Design the pivot between a curved shin shell and the arm that holds it on a walking exoskeleton. The datum is the shell's flat front face, where two layers of sheet total 4.6 mm. M4 screws come through them from behind, 12.5 mm above and below the centre. The arm comes in from the side. Its tip measures 9 mm along the leg and 10 mm fore and aft, and ends 6 mm past its 4.2 mm hole. That hole runs parallel to the leg, 13.4 mm ahead of the datum, and an M4 x 20 screw serves as the pivot pin. The shell should swivel a few degrees to find the shin. The load is up to 776 N, pushing or pulling straight fore and aft. The yearly need is 100.

Each cheek carries half of 776 N, or 388 N. On a net section of about 57 mm² that is 7 MPa, so 6061 is ample and 7075 would gain nothing.

A base of 34 x 24 x 6.5 mm reaches past the two shell screws and gives them thread through its full thickness. On it stands a fork 20 mm across and 15 mm wide, with a slot of 9.1 mm for the 9 mm arm. The slot's floor stays 1.9 mm off the arm, which lets the shell swivel a few degrees before they touch.

One cheek has a clearance hole and the other an M4 thread, so the pivot screw needs no nut. The fork's 20 mm suits the screw's length. The clevis is milled from bar. Its cross hole and threads are drilled and tapped in a jig, and it is anodised.

CAD program (build123d, mm):

```python
"""Shin clevis."""

from functools import cache
from build123d import *

CLEAR = {3: 3.4, 4: 4.5, 5: 5.5, 6: 6.6}
SHIN_FRONT = 62
SHIN_SHEET = 2.28
SHIN_REACH = 80
SHIN_ARM_H = (24, 9)
CLEVIS_SIZE, CLEVIS_BASE, CLEVIS_W, CLEVIS_SCREW = (34, 24), 6.5, 20, 12.5


def top(z):
    return Plane.XY.offset(z)


def under(z):
    return Plane((0, 0, z), x_dir=(1, 0, 0), z_dir=(0, 0, -1))


def prism(sketch, z0, z1, mode=Mode.ADD):
    extrude(top(z0) * sketch, amount=z1 - z0, dir=(0, 0, 1), mode=mode)


def pocket(sketch, z0, z1):
    prism(sketch, z0, z1, Mode.SUBTRACT)


def panel(length, width, radius=0, points=((0, 0),)):
    """Rectangles; a radius of half the width makes slots."""
    with BuildSketch() as sketch:
        with Locations(*points):
            if not radius:
                Rectangle(length, width)
            elif radius == width / 2:
                SlotOverall(length, width)
            else:
                RectangleRounded(length, width, radius)
    return sketch.sketch


def holes(face, points, diameter, depth):
    with Locations(face), Locations(*points):
        Cylinder(diameter / 2, depth, align=(Align.CENTER, Align.CENTER, Align.MAX), mode=Mode.SUBTRACT)


CLEVIS_Y = SHIN_FRONT + 2 * SHIN_SHEET


@cache
def make_shin_clevis():
    """Z is forward from the shell's flat front face, X along the leg."""
    pin = SHIN_REACH - CLEVIS_Y
    with BuildPart() as part:
        prism(panel(*CLEVIS_SIZE, 5), 0, CLEVIS_BASE)
        prism(panel(CLEVIS_W, 15, 2), 0, pin + 6)
        pocket(panel(SHIN_ARM_H[1] + 0.1, CLEVIS_SIZE[1]), CLEVIS_BASE, pin + 6)
        holes(Plane.YZ.offset(CLEVIS_W / 2), [(0, pin)], 4, CLEVIS_W / 2)
        holes(Plane.YZ, [(0, pin)], CLEAR[4], CLEVIS_W / 2)
        holes(under(0), [(CLEVIS_SCREW, 0), (-CLEVIS_SCREW, 0)], 4, CLEVIS_BASE)
    return part.part


result = make_shin_clevis()
```
